Background: the piston rod of a balancing cylinder pulls on a crank pin in a robot's arm. This part joins the rod to the bearing on that pin.

Requirements, from the pin's axis and the bearing's middle plane:
- It holds a sealed self-aligning roller bearing, 50 x 90 x 28 mm, by its outer ring only and so that it can be replaced.
- The rod is 40 mm thick. Its end face lies 85 mm from the pin's axis, square to the rod and in the bearing's middle plane, and has an M20 thread.
- The pull is 61 kN in work and 82 kN at worst, always in tension.
- The fork round it is 60 mm wide inside and leaves a radius of 96 mm round the pin.
- It works outdoors or in wash-down, and 500 are needed a year.

I cut the outline from 50 mm S355 plate by flame, because the shape is flat and the plate is cheap. Then the bearing's seat is bored, and the neck faced, drilled and tapped in one set-up, so that the rod pulls square.

The bearing is pressed by 0.02 mm into a seat 28 mm long, against a shoulder with a 79 mm hole that touches only the outer ring. A DIN 472 circlip in a 93.5 mm groove keeps it in. Above the groove the bore opens to 90.1 and guides the bearing in.

The outside radius of 60 leaves 15 mm of wall beside the seat. Both sides together have about 1,600 mm², so 61 kN makes a mean stress of 38 MPa. The neck tapers to 48 mm, which gives the rod's end a full face to tighten against. An M20 thread 27 mm deep takes a stud, and the drill's point stops almost 3 mm short of the bearing's seat.

CAD program (build123d, mm):

```python
"""Rod eye. Z is the pin's axis and X points to the rod; z = 0 is the face on the shoulder's side, 25 below the bearing's middle plane."""

import functools
import math
from collections import namedtuple
from build123d import *

ADD = Mode.ADD
CUT = Mode.SUBTRACT
HERE = Location()


def facing(at, out, x=None):
    """A place whose Z points along out."""
    return Plane(origin=at, x_dir=x, z_dir=out).location


SIDE = Plane.XZ.location  # outlines in x and z; its Z is -y
PRESS = 0.02
EYE_BEARING = (50, 90, 28)
ROD_D = 40
ROD_EYE_R = 60
ROD_EYE_T = 50
ROD_EYE_NECK = 85
EYE_SHOULDER = 79
EYE_GUIDE = 90.1
CIRCLIP_GROOVE = (93.5, 3.15)


def corners(points):
    """The lines and arcs round corners (u, v) or (u, v, radius): for each its start, and its middle and end if it is rounded."""
    out = []
    for before, p, after in zip(points[-1:] + points[:-1], points, points[1:] + points[:1]):
        at = Vector(*p[:2])
        if len(p) == 2:
            out.append((at,))
            continue
        a, b = (Vector(*before[:2]) - at).normalized(), (Vector(*after[:2]) - at).normalized()
        half = math.acos(a.dot(b)) / 2
        leg = p[2] / math.tan(half)
        out.append((at + a * leg, at + (a + b).normalized() * (p[2] / math.sin(half) - p[2]), at + b * leg))
    return out


def outline(points):
    """A sketch through corners (u, v) or (u, v, radius)."""
    ends = corners(list(points))
    edges = [Edge.make_three_point_arc(*c) for c in ends if len(c) == 3]
    edges += [Edge.make_line(a[-1], b[0]) for a, b in zip(ends, ends[1:] + ends[:1]) if (a[-1] - b[0]).length > 1e-6]
    return Face(Wire.combine(edges)[0])


def disc(r):
    return Face(Wire.make_circle(r))


def pad(sketch, z0, z1, at=HERE, mode=ADD, edge=0):
    """Extrudes a sketch or a list of corners from z0 to z1, at one place or several; edge rounds both rims."""
    face = sketch if isinstance(sketch, Face) else outline(sketch)
    with BuildPart() as feature:
        extrude(face.moved(Pos(0, 0, z0)), z1 - z0, dir=(0, 0, 1))
        if edge:
            fillet([e for f in feature.faces().filter_by(Plane.XY) for e in f.edges()], edge)
    add([feature.part.moved(place) for place in (at if isinstance(at, list) else [at])], mode=mode)


def turned(profile, at=HERE, mode=ADD):
    """Revolves corners (r, z) or (r, z, radius) about Z, at one place or several."""
    with BuildPart() as feature:
        revolve((profile if isinstance(profile, Face) else outline(profile)).moved(SIDE), Axis.Z)
    add([feature.part.moved(place) for place in (at if isinstance(at, list) else [at])], mode=mode)


Drilling = namedtuple("Drilling", "at d depth tap tap_depth", defaults=(0, 0))  # into -Z of its place


@functools.cache
def bit(d, depth, tap, tap_depth):
    mouth = [(d / 2, -tap_depth), (tap / 2, -tap_depth), (tap / 2, 1)] if tap else [(d / 2, 1)]
    return Solid.revolve(outline([(0, 1), (0, -depth - 0.3 * d), (d / 2, -depth), *mouth]).moved(SIDE), 360, Axis.Z)


def drill(holes):
    """Cuts drilled holes with their points, and threads at the major diameter."""
    if holes:
        add([bit(*h[1:]).moved(h.at) for h in holes], mode=CUT)


Plate = namedtuple("Plate", "rim thick windows rounds holes", defaults=((), (), ()))  # rounds: x, y, d


def plate(p):
    with BuildPart() as piece:
        pad(p.rim, 0, p.thick)
        for window in p.windows:
            pad(window, -1, p.thick + 1, mode=CUT)
        for x, y, d in p.rounds:
            pad(disc(d / 2), -1, p.thick + 1, Pos(x, y), CUT)
        drill(p.holes)
    return piece.part


def eye(r, neck, width):
    """An eye round the origin with a neck toward +X."""
    return [(neck, -width / 2), (neck, width / 2), (0.45 * r, r, 0.9 * r), (-r, r, r - 1), (-r, -r, r - 1), (0.45 * r, -r, 0.9 * r)]


ROD_EYE = Plate(eye(ROD_EYE_R, ROD_EYE_NECK, ROD_D + 8), ROD_EYE_T, rounds=[(0, 0, EYE_SHOULDER)],
                holes=[Drilling(facing((ROD_EYE_NECK, 0, ROD_EYE_T / 2), (1, 0, 0)), 17.5, 32, 20, 27)])


def eye_seat(thick):
    """The bearing's seat in the middle of an eye; over it the circlip's groove and the bore that guides the bearing in."""
    floor, top = ((thick + s * EYE_BEARING[2]) / 2 for s in (-1, 1))
    groove, lip = CIRCLIP_GROOVE[0], top + CIRCLIP_GROOVE[1]
    bore = steps((EYE_BEARING[1] - PRESS, floor, top), (groove, top, lip), (EYE_GUIDE, lip, thick), lead=-1)
    turned([(0, floor), (bore[1][0], floor), *bore[2:], (0, thick)], mode=CUT)


def steps(*runs, lead=0.5):
    """A stepped contour from (diameter, z from, z to), with a lead-in chamfer at both ends; lead is negative in a bore."""
    points = [p for d, a, b in runs for p in ((d / 2, a), (d / 2, b))]
    (r0, z0), (r1, z1) = points[0], points[-1]
    return [(r0 - lead, z0), (r0, z0 + abs(lead)), *points[1:-1], (r1, z1 - abs(lead)), (r1 - lead, z1)]


with BuildPart() as rod_eye:
    add(plate(ROD_EYE))
    eye_seat(ROD_EYE_T)

result = rod_eye.part
```
